One finger of a robot gripper is swung through 46° by a greased, hardened single-start right-hand worm (module 1, 15 mm pitch diameter, 17 mm over the thread), whose axis lies 30.5 mm from the finger's axle; this piece takes the worm's drive and turns the finger's crank with up to 10 N m. The crank offers a half lap, 4 mm of its 8 mm thickness and up to 15 mm from the axle, with a 5 mm axle and a 4 mm pin 10 mm away, both pressed through the two pieces; with the finger open, the pin stands 23° from the line to the worm, toward the side that comes into mesh, and a crest of the thread lies on that line. Seen from this piece's side of the lap, the finger closes anticlockwise. Make 200 a year.

The centre distance leaves a pitch radius of 30.5 − 7.5 = 23 mm, so a full wheel would have 46 teeth. The finger swings only 46°, about six teeth, so a sector of 71° with ten gaps is enough.

Phosphor bronze runs well against hardened steel. The tooth load is 10 N m / 23 mm = 435 N. A straight tooth would touch the worm at a point, so the rim is throated round it and each flank bears along a line across the face.

The rim is the full 8 mm wide. Within 15.5 mm of the axle only half the thickness remains, to lap with the crank. Ten gaps on a short sector are milled, located from the bore.

A thread crest faces the wheel when the finger is open, so a gap must stand there. That puts the 3.98 mm pin hole half a tooth, 3.9°, from where a facing tooth would put it. Both holes are reamed in one set-up.

The part in CadQuery (millimetres):

```python
"""Worm wheel B. The axle stands on z; with the finger open, the line to the worm lies 3.9 degrees from x, toward y."""

from math import atan, cos, hypot, pi, radians, sin, tan
import cadquery as cq

PRESS = 0.02
CRANK_T = 8
PIN_D = 4
AXLE_D = 5
HUB_R = 7.5
MODULE = 1
TEETH = 46
WORM_D = 15
BACKLASH = 0.1
SECTOR = (-59, 12)
LAP_R = 15
KEY_AT = (10, -23)
WHEEL_R, THROAT_R, ROOT_R, WHEEL_GAPS = 24.5, 6, 0.5, [(k + 0.5) * 360 / TEETH for k in range(-8, 2)]
WHEEL_TURN = -180 / TEETH  # the wheel's turn on its crank: B then has a gap on the line to the worm; A, the other finger's, a tooth


def polar(r, angle):
    return r * cos(radians(angle)), r * sin(radians(angle))


WORM_LEAD = MODULE * pi  # a lead angle of 3.8 degrees: the worm locks itself


def worm_gap(r):
    """Half the width of the worm's groove at that radius."""
    return pi * MODULE / 4 + (r - WORM_D / 2) * tan(radians(20))


def sector_blank():
    """The worm wheel's sector before its teeth are cut: half-lapped to the crank."""
    root = MODULE * (TEETH - 4) / 2
    return (
        cq.Workplane("XY")
        .moveTo(*polar(HUB_R - 1, SECTOR[0] - 70))
        .lineTo(*polar(root, SECTOR[0]))
        .lineTo(*polar(WHEEL_R, SECTOR[0]))
        .threePointArc(polar(WHEEL_R, sum(SECTOR) / 2), polar(WHEEL_R, SECTOR[1]))
        .lineTo(*polar(root, SECTOR[1]))
        .lineTo(*polar(HUB_R - 1, SECTOR[1] + 70))
        .close()
        .extrude(CRANK_T / 2, both=True)
        .union(cq.Workplane("XY").circle(HUB_R - 1).extrude(CRANK_T / 2, both=True))
        .cut(cq.Workplane("XY").circle(LAP_R + 0.5).extrude(-CRANK_T))
        .faces(">Z")
        .workplane(origin=(0, 0, 0))
        .pushPoints([(0, 0)])
        .cskHole(AXLE_D - PRESS, AXLE_D + 0.6, 90)
        .faces(">Z")
        .workplane(origin=(0, 0, 0))
        .pushPoints([polar(KEY_AT[0], KEY_AT[1] - WHEEL_TURN)])
        .cskHole(PIN_D - PRESS, PIN_D + 0.6, 90)
    )


def wheel_flank(side, z, share):
    """A point of the flank that the worm generates in a gap on the x axis: at z across the face, and that share of the way out from the worm's tip."""
    pitch_r, rise = MODULE * TEETH / 2, MODULE / 2
    deepest = ((WORM_D / 2 + MODULE) ** 2 - z * z) ** 0.5
    reach = deepest + (WORM_D / 2 - 1.4 * MODULE - deepest) * share
    r, height = hypot(reach, z), WORM_D / 2 - reach
    thread = side * ((WORM_LEAD + BACKLASH) / 2 - worm_gap(r)) + rise * atan(z / reach)
    contact = -height / (side * tan(radians(20)) * reach / r + rise * z / r ** 2)
    x, turn = pitch_r + height, (thread - contact) / pitch_r
    return cq.Vector(x * cos(turn) - contact * sin(turn), x * sin(turn) + contact * cos(turn), z)


def wheel_root(z):
    """The lowest point of the round root between the two flanks."""
    a, b = wheel_flank(1, z, 0), wheel_flank(-1, z, 0)
    return (a + b) * 0.5 + cq.Vector(0, 0, 0.75 * ROOT_R).cross((a - b).normalized())


def gap_section(z):
    """The outline of a gap at z across the face."""
    flat = lambda p: (p.x, p.y)
    left, right = [[flat(wheel_flank(side, z, k / 3)) for k in range(4)] for side in (1, -1)]
    return (
        cq.Workplane("XY", origin=(0, 0, z))
        .moveTo(*left[0])
        .spline(left[1:], includeCurrent=True)
        .lineTo(*right[3])
        .spline(right[2::-1], includeCurrent=True)
        .threePointArc(flat(wheel_root(z)), left[0])
        .wire()
        .val()
    )


gap = cq.Workplane(obj=cq.Solid.makeLoft([gap_section(0.26 * CRANK_T * k) for k in range(-2, 3)]))
throat = cq.Workplane(obj=cq.Solid.makeTorus(MODULE * (TEETH + 2) / 2 + THROAT_R, THROAT_R)).rotate((0, 0, 0), (0, 0, 1), 180)

wheel = sector_blank().cut(throat)
for angle in WHEEL_GAPS:
    wheel = wheel.cut(gap.rotate((0, 0, 0), (0, 0, 1), angle))

result = wheel
```
